The heater's right end needs one part that is foot, leg, handle mount and control housing. Datum: body centre, x up the 44° slope, y forward, z outward from the panel's inner edge. The floor lies 131 mm below the centre. A hot steel guard of 337 mm radius about y −263 ends at z 2.5, with M4 screws at ±12°, z 8.5; only a 14 mm wide ear at each screw runs on, to z 13. An end plate at z 3 takes 3.5 mm screws at x ±19, y −72. A 25 mm carry bar, axis x 186, y 3, enters 12.5 mm and brings 100 N. Inside go mains terminals, a tip-over switch, a 7 mm cord (60 N pull) and a rotary switch at x 12, y 0, with ears 44 mm apart; its 46 mm knob turns 90° and may see 2 Nm. A 10 mm snap-in lamp sits at x −101, y 10. Expect 120 °C at the edge; 60,000 a year.

At 120 °C beside mains wiring I choose PBT-GF30 V0, injection moulded with a 2.5 mm wall and 1° of draft, open to the inside.

The outline is a leaf: its lower tip is the front foot, its upper tip holds the bar's socket, and a ribbed leg runs back to the floor. The contacts lie about 229 mm apart.

The rim laps the guard by only 2.5 mm, across 1.5 mm of air. Two thin ribs beside each front screw bridge that air; they may reach 135 °C, so I'll measure there first. The rim holes are parallel, so their side pins draw one way.

A walled box stands on the end plate round the terminals, with six 4 mm wide vents below and six above. The knob sits in a 47.5 mm well, where two moulded arcs stop it 2° past each end and spare the switch. The cord's bosses and pressing rib are down in the leg, away from the heat.

The model, in CadQuery:

```python
"""Right panel."""

from math import acos, asin, cos, degrees, radians, sin, sqrt, tan
import cadquery as cq

SLOPE = 44  # of the body, from the floor
HALF = 181  # middle to a panel's rim
INNER = 183  # middle to an end plate
T = 0.8  # steel sheet
FACE_R = 337
FACE_Y = 74
ARC_Y = FACE_Y - FACE_R
SIDE = 130
KNEE_Y, BACK_X, BACK_Y = -5, 55, -50  # rear shell
PLATE_T = 1
OUTER = INNER + PLATE_T
RIM_HOLE_D = 4.8
RIM_SCREW_ANGLE, FLANGE_HOLE = 12, 6.5
PLATE_X = SIDE - T - 0.4
LOBE_HOLES = ((-19, -72), (19, -72))  # a 40 mm driver passes the back of the shell
WALL, DRAFT, EDGE_R = 2.5, 1, 3.5
RIB, RIB_DRAFT = 1.5, 0.5
RIM_GAP, SPACER_PITCH, SPACER_PLAY = 1.5, 8, 0.2  # air between grille and rim, bridged only by two ribs at each screw
RIM_R = FACE_R + RIM_GAP + WALL
TIP_R, TIP_ANGLE, FOOT_R, FOOT_ANGLE = 16, 35, 35, -28.3
BELLY_R, BELLY_X, NECK_R = 215, -25, 190
CROWN, CROWN_Y, DOME_R = 34.5, 3, 165
DOME = ((-188, 17.5, 2), (-88, 31, 0), (12, CROWN, CROWN_Y), (112, 26.5, 14), (212, 17.5, 10))  # arches: x, height, y
HUB, HUB_R = (12, 0), 41
LEG_H, LEG_TOE_X, LEG_CORNER_R, LEG_BEVEL = 33, 4, 9, 0.75  # the bevel lies inside
PAD_INSET, PAD_RISE, PAD_EDGE_R = 5, 1, 1.5
LEG_RIBS, LEG_RIB_Z = (-95, -130), 22
FOOT_RIBS, FOOT_RIB_L, FOOT_RIB_Z = (-31, -39), 4, 4  # angles on the belly, reach, height
EJECTOR, EJECTOR_D = (-138, -8, 21.3), 10  # ring inside the foot
BAR_D, SOCKET_D, SOCKET_OUT = 25, 29, 3
SOCKET_BORE = 25.7
SOCKET_END = 13
SOCKET_LEAD = 0.5
BAR_SCREW_Z = 6
BAR_HOLE_D = 3.4
SEAT, BOX_INSET, BOX_CORNER = OUTER - HALF, 0.3, ((PLATE_X, 30), (101, 70))  # the wiring box's wall stands on the end plate
BOX_VENTS, BOX_VENT_PITCH, BOX_VENT = 6, 10, (4, 14)  # room air enters the lower rear wall and leaves by the upper
FORKS, FORK_L, FORK_Z, LEAD_D = ((72, -22, 30), (45, 36, 160), (-8, 34, 190), (-30, -22, 180), (-34, -11, 180)), 4, 16, 2.4  # hold the leads: x, y, their way
BOSS_D, BOSS_HOLE, DECK = 7, 3, 17
WELL_D, WELL_Z, SHAFT_HOLE = 47.5, 33.5, 8  # behind the knob
LAMP = (-101, 10)
LAMP_HOLE = 10
LENS_D = 11.5
LAMP_Z = 28.2
SWITCH_PITCH = 44
TILT_AT = (80, 22)
TILT_PITCH = 32
TILT_Z = 14
BLOCK_AT = (38, -37)
BLOCK_Z = 20
CORD_Z = 13
NOTCH_W = 10
CLAMP_AT = (0, -115)
CLAMP_PITCH = 18
CLAMP_Z = 11
CORD_GAP = 4.5
TAKE_UP = 0.5
TURN, OVERTRAVEL, STOP_R, STOP_W, STOP_H = 90, 2, 18.3, 2, 6  # the stops lie just past the switch's end detents
LEAN = CROWN * tan(radians(RIB_DRAFT))  # what the draft adds over the full height


def turned(v, angle):
    """The vector turned about z, in degrees."""
    c, s = cos(radians(angle)), sin(radians(angle))
    return cq.Vector(v.x * c - v.y * s, v.x * s + v.y * c)


def on_arc(r, angle):
    """A point at radius r about the centre of the grille's curve, angle degrees up from its crown."""
    return cq.Vector(r * sin(radians(angle)), ARC_Y + r * cos(radians(angle)))


FLANGE_Z = INNER + FLANGE_HOLE
TIP, FOOT = on_arc(RIM_R - TIP_R, TIP_ANGLE), on_arc(RIM_R - FOOT_R, FOOT_ANGLE)
BELLY = cq.Vector(BELLY_X, FOOT.y + sqrt((BELLY_R - FOOT_R) ** 2 - (BELLY_X - FOOT.x) ** 2))
SPAN, REACH = TIP - BELLY, BELLY_R + NECK_R
NECK = BELLY + turned(SPAN.normalized(), -degrees(acos((SPAN.Length**2 + REACH**2 - (TIP_R + NECK_R) ** 2) / (2 * SPAN.Length * REACH)))) * REACH
LEAF = ((cq.Vector(0, ARC_Y), RIM_R), (FOOT, FOOT_R), (BELLY, BELLY_R), (NECK, -NECK_R), (TIP, TIP_R))
SKY = cq.Vector(sin(radians(SLOPE)), cos(radians(SLOPE)))
HEIGHT = FOOT_R - FOOT.dot(SKY)


def leaf_body(inset):
    """The leaf under its dome, inset from the outer face."""
    rings = [(c, r - inset) for c, r in LEAF]
    meets = [a + (b - a) * (p / (p - q)) for (a, p), (b, q) in zip(rings, rings[1:] + rings[:1])]
    leaf = cq.Workplane().moveTo(meets[-1].x, meets[-1].y)
    for (_, r), end in zip(rings, meets):
        leaf = leaf.radiusArc((end.x, end.y), -r)
    leaf = leaf.close().extrude(CROWN + 5, taper=DRAFT)

    r = DOME_R - inset
    side = r * sqrt(0.5)
    arches = [
        cq.Workplane("YZ", origin=(x, 0, 0))
        .moveTo(y + side, height - DOME_R + side)
        .threePointArc((y, height - DOME_R + r), (y - side, height - DOME_R + side))
        .close()
        .val()
        for x, height, y in DOME
    ]
    leaf = leaf.intersect(cq.Workplane(obj=cq.Solid.makeLoft(arches)))
    return leaf.faces(">Z").edges().fillet(EDGE_R - inset)


def leg_outline(inset):
    """Round the hub, down to the floor and back up in a shallow curve."""
    r, (x, y) = HUB_R, HUB
    heel, toe = [(s, -(HEIGHT + s * SKY.x) / SKY.y) for s in (x - r, LEG_TOE_X)]
    across, down = x + r - toe[0], y - toe[1]
    leg = (
        cq.Workplane()
        .moveTo(x + r, y)
        .threePointArc((x, y + r), (x - r, y))
        .lineTo(*heel)
        .lineTo(*toe)
        .radiusArc((x + r, y), -(across**2 + down**2) / (2 * across))  # upright where it meets the hub
        .close()
        .val()
    )
    leg = leg.fillet2D(LEG_CORNER_R, sorted(leg.Vertices(), key=lambda v: v.Y)[:2])
    return leg.offset2D(-inset)[0] if inset else leg


def leg_body(inset):
    """The leg grows out of the dome; its raised middle runs on round the hub."""
    top = CROWN + PAD_RISE - inset
    leg = cq.Workplane(obj=leg_outline(inset)).toPending().extrude(LEG_H - inset, taper=DRAFT)
    border = leg.faces(">Z").edges()
    leg = border.chamfer(LEG_BEVEL) if inset else border.fillet(EDGE_R)
    leg = leg.cut(cq.Workplane(origin=(0, -PAD_INSET, 0)).box(4 * HUB_R, 2 * HUB_R, 2 * CROWN, centered=(True, False, True)))

    brow_r = DOME_R + PAD_RISE - inset
    profile = (
        cq.Workplane("YZ")
        .moveTo(-HEIGHT * 2, top)
        .lineTo(CROWN_Y, top)
        .radiusArc((CROWN_Y + brow_r * sin(radians(30)), top - brow_r * (1 - cos(radians(30)))), brow_r)
        .lineTo(-HEIGHT * 2, 0)
        .close()
        .extrude(2 * HUB_R, both=True)
    )
    pad = (
        cq.Workplane(obj=leg_outline(PAD_INSET + inset))
        .toPending()
        .extrude(CROWN - DECK + 5, taper=DRAFT)
        .translate((0, 0, DECK))
        .intersect(profile)
    )
    if not inset:
        pad = pad.edges("not |X").filter(lambda e: e.BoundingBox().zmin > DECK + 1).fillet(PAD_EDGE_R)
    return leg, pad


def hull(inset):
    leg, pad = leg_body(inset)
    return leaf_body(inset).union(leg).union(pad)


def posts(places, z):
    """Screw bosses from height z up to the dome."""
    boss = cq.Solid.makeCone(BOSS_D / 2, BOSS_D / 2 + LEAN, CROWN).cut(cq.Solid.makeCone(BOSS_HOLE / 2, BOSS_HOLE / 2 - LEAN, CROWN))
    return cq.Workplane(origin=(0, 0, z)).pushPoints(places).eachpoint(lambda loc: boss.moved(loc), True)


def rib(at, angle, length, z):
    height = CROWN + 2 - z
    growth = 2 * height * tan(radians(RIB_DRAFT))
    return (
        cq.Workplane()
        .rect(length, RIB)
        .workplane(offset=height)
        .rect(length + growth, RIB + growth)
        .loft()
        .rotate((0, 0, 0), (0, 0, 1), angle)
        .translate(cq.Vector(at) + cq.Vector(0, 0, z))
    )


def pair(at, pitch, angle=0):
    return [(p.x, p.y) for p in (cq.Vector(at) + turned(cq.Vector(s * pitch / 2, 0), angle) for s in (-1, 1))]


def trapezoid(width, height, draft):
    """Corners of a trapezoid that stands on the middle of its wide side."""
    lean = height * tan(radians(draft))
    return [(-width / 2, 0), (width / 2, 0), (width / 2 - lean, height), (-width / 2 + lean, height)]


RIM_HOLES = [on_arc(RIM_R - WALL / 2, a) + cq.Vector(0, 0, FLANGE_Z - HALF) for a in (-RIM_SCREW_ANGLE, RIM_SCREW_ANGLE)]  # parallel, so that the side pins draw one way
BAR_HOLE = TIP + cq.Vector(0, -TIP_R, BAR_SCREW_Z)
SWITCH_SCREWS, TILT_SCREWS, CLAMP_SCREWS = pair(HUB, SWITCH_PITCH, 90), pair(TILT_AT, TILT_PITCH, -SLOPE), pair(CLAMP_AT, CLAMP_PITCH)


def seats():
    """The wells in which knob and lens sit, with their holes."""
    wells = []
    for at, z, seat_d, hole_d in ((HUB, WELL_Z, WELL_D, SHAFT_HOLE), (LAMP, LAMP_Z, LENS_D + 0.5, LAMP_HOLE)):
        wells.append(cq.Workplane(origin=(*at, z)).circle(seat_d / 2).extrude(5))
        wells.append(cq.Workplane(origin=(*at, z)).circle(hole_d / 2).extrude(-WALL))
    return wells


def knob_stops():
    """Two arcs in the well; the knob's ribs meet their ends and keep a hand's force off the shaft."""
    middle = 90 - TURN / 2
    a, b = STOP_R, STOP_R + STOP_W
    g, h = [radians(middle - OVERTRAVEL) - asin(RIB / 2 / r) for r in (a, b)]
    stop = (
        cq.Workplane()
        .moveTo(b * cos(h), -b * sin(h))
        .threePointArc((b, 0), (b * cos(h), b * sin(h)))
        .lineTo(a * cos(g), a * sin(g))
        .threePointArc((a, 0), (a * cos(g), -a * sin(g)))
        .close()
        .extrude(STOP_H, taper=RIB_DRAFT)
    )
    return [stop.rotate((0, 0, 0), (0, 0, 1), angle).translate((*HUB, WELL_Z)) for angle in (middle, middle + 180)]


def cord_notch():
    """The cord's notch in the wall of the wiring box; it is open toward the end plate."""
    at = (CLAMP_AT[0], BACK_Y + BOX_INSET + RIB / 2, 0)
    slot = cq.Workplane("XZ", origin=at).polyline(trapezoid(NOTCH_W + 0.4, CORD_Z, DRAFT * 0.9)).close().extrude(RIB, both=True)
    return slot.union(cq.Workplane("XZ", origin=at).moveTo(0, CORD_Z).circle(NOTCH_W / 2).extrude(RIB, both=True))


def wiring_box():
    half = [(BACK_X, BACK_Y), (PLATE_X, KNEE_Y), *BOX_CORNER]
    outline = (
        cq.Workplane(origin=(0, 0, SEAT))
        .polyline([(-x, y) for x, y in half[::-1]] + half + [(0, FACE_Y + 30)])
        .close()
        .val()
    )
    low = outline.offset2D(-BOX_INSET, "intersection")[0]
    high = low.offset2D(LEAN, "intersection")[0].translate(cq.Vector(0, 0, CROWN))
    inside = outline.offset2D(-BOX_INSET - RIB, "intersection")[0]
    box = cq.Workplane(obj=cq.Solid.makeLoft([low, high]))
    box = box.cut(cq.Workplane(obj=inside).toPending().extrude(CROWN, taper=RIB_DRAFT))

    vent = cq.Workplane().polyline(trapezoid(*BOX_VENT, DRAFT)).close().extrude(2 * RIB, both=True).val()
    run, rise = SIDE - T - BACK_X, KNEE_Y - BACK_Y
    for s in (-1, 1):
        facet = cq.Plane(
            origin=(s * (BACK_X + run / 2), BACK_Y + rise / 2, SEAT),
            xDir=(run, s * rise, 0),
            normal=(s * rise, -run, 0),
        )
        box = box.cut(cq.Workplane(facet).rarray(BOX_VENT_PITCH, 1, BOX_VENTS, 1).eachpoint(lambda loc: vent.moved(loc), True))
    return box.cut(cord_notch())


def bar_socket():
    end = cq.Vector(0, 0, -SOCKET_OUT)
    return (
        cq.Workplane(origin=(0, 0, -SOCKET_OUT))
        .circle(SOCKET_D / 2)
        .workplane(offset=CROWN)
        .circle(SOCKET_D / 2 + LEAN)
        .loft()
        .cut(cq.Workplane(obj=cq.Solid.makeCone(SOCKET_BORE / 2, SOCKET_BORE / 2 - LEAN, CROWN, end)))
        .cut(cq.Workplane(obj=cq.Solid.makeCone(SOCKET_BORE / 2 + SOCKET_LEAD, SOCKET_BORE / 2 - SOCKET_LEAD, SOCKET_OUT, end)))
        .translate(TIP)
    )


def spacers():
    """The ribs beside the rim screws; a ramp leads the grille's ears under them."""
    spacer = rib((0, SPACER_PLAY + RIM_GAP), 90, 2 * RIM_GAP, SEAT).faces("<Z").edges("<Y").chamfer(RIM_GAP)
    return [
        spacer.translate((*at, 0)).rotate((0, 0, 0), (0, 0, 1), -a).translate(on_arc(FACE_R, a))
        for a in (-RIM_SCREW_ANGLE, RIM_SCREW_ANGLE)
        for at in pair((0, 0), SPACER_PITCH)
    ]


socket = bar_socket()

# the room inside, less all that stands in it
ribs = [rib(TIP, 90, BAR_D + 1, SOCKET_END), *[rib((HUB[0], y), 0, 2 * HUB_R, LEG_RIB_Z) for y in LEG_RIBS]]
ribs += [rib(BELLY + turned(cq.Vector(0, WALL - BELLY_R), a), 90 + a, 2 * FOOT_RIB_L, FOOT_RIB_Z) for a in FOOT_RIBS]
ribs += [rib(CLAMP_AT, 0, CLAMP_PITCH - BOSS_D + 2, CLAMP_Z + CORD_GAP)]
ribs += [rib(at, a + 90, FORK_L, FORK_Z) for x, y, a in FORKS for at in pair((x, y), FORK_L + LEAD_D, a + 90)]
ring = cq.Workplane(origin=EJECTOR).circle(EJECTOR_D / 2).circle((EJECTOR_D - 2.5) / 2).extrude(5)
well_floors = [
    cq.Workplane(obj=cq.Solid.makeCone(WELL_D / 2 + 1, WELL_D / 2 + 6, 5, cq.Vector(*HUB, WELL_Z - WALL))),
    cq.Workplane(obj=cq.Solid.makeCone(LENS_D / 2 + 2, LENS_D / 2 + 5, 3, cq.Vector(*LAMP, LAMP_Z - WALL))),
]
bosses = [
    posts(LOBE_HOLES, SEAT),
    posts(SWITCH_SCREWS, DECK),
    posts(TILT_SCREWS, TILT_Z),
    posts([BLOCK_AT], BLOCK_Z),
    posts(CLAMP_SCREWS, CLAMP_Z + TAKE_UP),
]
room = hull(WALL)
for part in [wiring_box(), socket, *ribs, *spacers(), ring, *well_floors, *bosses]:
    room = room.cut(part)

shell = hull(0).cut(room)
shell = shell.union(socket.cut(cq.Workplane(origin=TIP.toTuple()).box(2 * SOCKET_D, 2 * SOCKET_D, 2 * CROWN, centered=(True, True, False))))
for at in RIM_HOLES:
    shell = shell.cut(cq.Workplane("XZ", origin=at.toTuple()).circle(RIM_HOLE_D / 2).extrude(WALL, both=True))
shell = shell.cut(cq.Workplane("XZ", origin=BAR_HOLE.toTuple()).circle(BAR_HOLE_D / 2).extrude(2 * WALL, both=True))
for well in seats():
    shell = shell.cut(well)
for stop in knob_stops():
    shell = shell.union(stop)

result = shell
```
